Two sprung handles must stay shut in a drawer, and one thumb must be able to free them. We need the catch, 50,000 a year.

Datum: a 2 mm cross hole in a soft plastic lug on the lower handle. The lug is 9 mm wide, and the handle's surface lies 2.3 mm below the hole's axis. The catch turns in this hole and must swing back by 100° to clear the opening handle.

The upper handle's end lies directly above. It is 22.2 mm wide, its top is 37 mm above the hole, and its upper corners are rounded to about 5 mm. Each corner is crossed by a groove for the catch's wire, 1.8 mm wide and about 1.1 mm deep. A spring pushes it upward with about 5 N at this point. A light squeeze lowers it by a few millimetres, and then the catch should come free.

It is fitted last, with no loose parts. Garages are damp.

The load is only about 5 N, so a loop of 1.6 mm spring wire is enough. It needs no separate hinge pin: its two ends point inward with 1 mm between them, and are sprung apart over the lug until they snap into the hole.

The foot of the loop is 14 mm wide, close to the 9 mm lug. Above 11 mm the legs spread to 26 mm between centres, so the inside is 24.4 mm and clears the handle by 1.1 mm on each side. The top wire is centred 38 mm above the hole, which puts its underside just over the handle. Its corners have a 10.5 mm radius, so the loop draws down into the grooves in the handle's rounded shoulders and centres itself.

All bends lie in one plane, for a simple wire former. The small ones have a 3.2 mm radius at the wire's centre, 1.5 wire diameters inside. Zinc plating, baked afterwards, resists damp.

CAD program (CadQuery, mm):

```python
"""Latch."""

import math

import cadquery as cq

latch_wire = 1.6
latch_h, latch_w, waist_w, waist_h, knee_h, latch_gap = 38, 26, 14, 11, 19.5, 1
latch_radii = [3.2, 3.2, 3.2, 10.5, 10.5, 3.2, 3.2, 3.2]


def latch_corners():
    """The wire's corners as (y, z), from one end in the lug round to the other."""
    leg = [(latch_gap / 2, 0), (waist_w / 2, 0), (waist_w / 2, waist_h), (latch_w / 2, knee_h), (latch_w / 2, latch_h)]
    return leg + [(-y, z) for y, z in reversed(leg)]


def latch_path():
    """The wire's centre line, with each corner rounded to its radius."""
    corners = [cq.Vector(y, z) for y, z in latch_corners()]
    path = cq.Workplane("YZ").moveTo(corners[0].x, corners[0].y)
    for before, corner, after, radius in zip(corners, corners[1:], corners[2:], latch_radii):
        back = (before - corner).normalized()
        ahead = (after - corner).normalized()
        setback = radius / math.tan(back.getAngle(ahead) / 2)
        start = corner + back * setback
        end = corner + ahead * setback
        path = path.lineTo(start.x, start.y).tangentArcPoint((end.x, end.y), relative=False)
    return path.lineTo(corners[-1].x, corners[-1].y).wire()


wire = latch_wire

result = (
    cq.Workplane("XZ", origin=(0, latch_gap / 2, 0))
    .circle(wire / 2)
    .sweep(latch_path())
)
```
